A caster's stem turns plumb inside a robot leg that leans by 7 degrees, and this part holds the stem's lower bearing in the leg's end. The leg is a square tube of 40 mm with a 36 mm bore, cut square to its own axis, its foot pointing rearward; M4 screws come through both side walls 18 mm up from the end, 3 mm ahead of the middle. The bearing measures 20 x 32 x 7 mm and is sealed. Its axis is plumb and lies 5 mm ahead of the middle of the leg's end, its lower face is level and 12 mm below that point, and the 20 mm stem passes on upward to a second support. Clods load the bearing with 1.6 kN sideways and 870 N upward, in mud and rain. Yearly need: 24.

The weight should go from the bearing straight into the leg's end, not through two M4 screws. So the part is a square plug with a flange, milled from 6061 bar and anodised. The plug is 35.7 mm across, for 0.3 mm of play, and reaches 31 mm up the leg. Its flat sides pass the sideways load into the tube's walls.

The flange is a wedge, about 9 mm thick in front and 14.5 mm at the rear. Its top follows the leaning tube and its underside is level. It stands 5 mm proud in front, because the bearing sits forward; flush with the leg, its seat would break through the front.

With the work tilted by 7 degrees, the underside is faced and the bearing's seat and a 22 mm bore are cut in one set-up, so they are square to each other. A 1 mm relief of 27 mm diameter keeps the inner ring free. The M4 threads run through to the bore, and their offset of 3 mm allows only one way of fitting.

The model, in FreeCAD:

```python
"""Swivel sleeve. It is square like the leg's bore, so that the trailing wheel's moment goes into all four walls. Its flange is a wedge that carries the leg and holds the bearing level.

The origin is on the leg's axis at the height of the screws, 18 mm above the leg's end; z runs up the leaning leg, and y to the rear."""

import FreeCAD as App
import Part
from FreeCAD import Vector

TIGHT = 0.01
REAR_LEG = 40
REAR_LEG_WALL = 2
TUBE_CORNER = 1  # inside
RAKE = 7
SWIVEL_AHEAD = 5
SWIVEL = App.Placement(Vector(0, 0, 0), App.Rotation(Vector(1, 0, 0), -RAKE)) * App.Placement(Vector(0, -SWIVEL_AHEAD, 0), App.Rotation())  # from the end of the leg
THIN_BEARING = (20, 32, 7)
THIN_SHOULDERS = (23, 27)  # on shaft and in housing
SLEEVE_FLANGE = 12
SLEEVE_PLAY = 0.3
SLEEVE_TOPS, SLEEVE_BORE, SLEEVE_RELIEF = (31, 106), 22, 1  # the tops lie this far up the leg; the relief clears the inner ring
SLEEVE_SCREW_ZS = (18, 99)
SLEEVE_SCREW_Y = -3
CHEEK_LEAD_IN = 0.4


def plate(width, length, radius, height, y, z):
    """A plate with rounded upright edges, centred on (0, y), with its underside at z."""
    box = Part.makeBox(width, length, height, Vector(-width / 2, y - length / 2, z))
    upright = [e for e in box.Edges if e.BoundBox.ZLength > height / 2]
    return box.makeFillet(radius, upright)


SLEEVE_SIDE = REAR_LEG - 2 * REAR_LEG_WALL - SLEEVE_PLAY
leg_end = -SLEEVE_SCREW_ZS[0]
# the bearing's seat, with its z pointing up into the work
LOWER_SEAT = App.Placement(Vector(0, 0, leg_end), App.Rotation()) * SWIVEL * App.Placement(Vector(0, 0, -SLEEVE_FLANGE), App.Rotation())

sleeve = plate(SLEEVE_SIDE, SLEEVE_SIDE, 2 * TUBE_CORNER, SLEEVE_TOPS[0], 0, leg_end)
flange = plate(REAR_LEG, REAR_LEG + SWIVEL_AHEAD, REAR_LEG_WALL + TUBE_CORNER, 2 * SLEEVE_FLANGE, -SWIVEL_AHEAD / 2, leg_end - 2 * SLEEVE_FLANGE)
sleeve = sleeve.fuse(flange).removeSplitter()

lead_in = THIN_BEARING[1] / 2 + CHEEK_LEAD_IN
for tool in (
    Part.makeBox(100, 100, 50, Vector(-50, -50, -50)),  # leaves the flange a wedge
    Part.makeCylinder(SLEEVE_BORE / 2, 2 * REAR_LEG),
    Part.makeCylinder(THIN_SHOULDERS[1] / 2, THIN_BEARING[2] + SLEEVE_RELIEF),
    Part.makeCylinder((THIN_BEARING[1] - TIGHT) / 2, THIN_BEARING[2]),
    Part.makeCone(lead_in, 0, lead_in),
):
    sleeve = sleeve.cut(tool.transformed(LOWER_SEAT.toMatrix()))

# one bore for the screws of both sides
sleeve = sleeve.cut(Part.makeCylinder(4 / 2, REAR_LEG, Vector(-REAR_LEG / 2, SLEEVE_SCREW_Y, 0), Vector(1, 0, 0)))

result = sleeve.removeSplitter()
Part.show(result)
```
